Each motor pod of a drone shows a navigation light at its outer end. The LEDs sit flat on a board inside and shine upward, so their light has to be turned outward.

Datum: motor axis z; the light leaves along +x.

- Window: 12 mm wide, from z = -11 to 3, open at the bottom, in a round wall between radii 33 and 35.5 mm.
- Board: 64 mm across, top face at z = -9.4, with LEDs at x = 28.6. It goes in from below after this part.
- A cover closes the pod at z = -11.
- The light must also be seen from the side.
- Drizzle and sunlight; 72 a year.

The part has to fill the window and bend light through a right angle. I mill it from cast acrylic, dome first and prism second, and polish it, because clear faces matter more here than strength.

A block 11.5 mm wide fills the window with 0.25 mm of play on each side for glue. Its top lies at z = 2.75, which leaves the same play under the window's top. The room from there down to the cover is 14 mm high, and if the block were as high, a film of glue or 0.1 mm too much height would hold the cover off the pod. The block starts at x = 32.5, which leaves 0.5 mm to the board's edge. Behind it a prism 6 mm wide reaches in to x = 28, over the LEDs. Its underside lies at z = -6, so they have 3.4 mm of height. The prism's back slopes at 45°. Acrylic reflects totally beyond about 42°, so light that rises straight up turns outward without a mirror coating.

Outside, a 10 mm disc stands 2.5 mm proud of the pod, with its rim rounded by 2 mm, so that some light leaves sideways.

The part in CadQuery (millimetres):

```python
"""Pod lens."""

import cadquery as cq

PRINT_PLAY = 0.25
POD_D = 71
POD_WALL = 2.5
POD_BOTTOM = -11
LENS_W, LENS_TOP, LENS_D, LENS_PROUD, LENS_ROUND = 12, 3, 10, 2.5, 2
LENS_BACK, LENS_Z = POD_D / 2 - POD_WALL - 0.5, (POD_BOTTOM + LENS_TOP) / 2
PRISM_W, PRISM_L, PRISM_ZS, PRISM_SLOPE = 6, 4.5, (LENS_Z - 2, LENS_Z + 3), 4  # it turns the LEDs' light outward

(low, high), tip = PRISM_ZS, LENS_BACK - PRISM_L

lens = (
    cq.Workplane("YZ", origin=(POD_D / 2, 0, LENS_Z))
    .circle(LENS_D / 2)
    .extrude(LENS_PROUD)
    .faces(">X")
    .edges()
    .fillet(LENS_ROUND)
)

block = cq.Workplane("XY", origin=(LENS_BACK, 0, POD_BOTTOM)).box(
    POD_D / 2 - LENS_BACK,
    LENS_W - 2 * PRINT_PLAY,
    LENS_TOP - PRINT_PLAY - POD_BOTTOM,
    centered=(False, True, False),
)  # room for glue at the sides and top

prism = (
    cq.Workplane("XZ")
    .polyline([(LENS_BACK, low), (LENS_BACK, high), (tip + PRISM_SLOPE, high), (tip, high - PRISM_SLOPE), (tip, low)])
    .close()
    .extrude(PRISM_W / 2, both=True)
)

result = lens.union(block).union(prism)
```
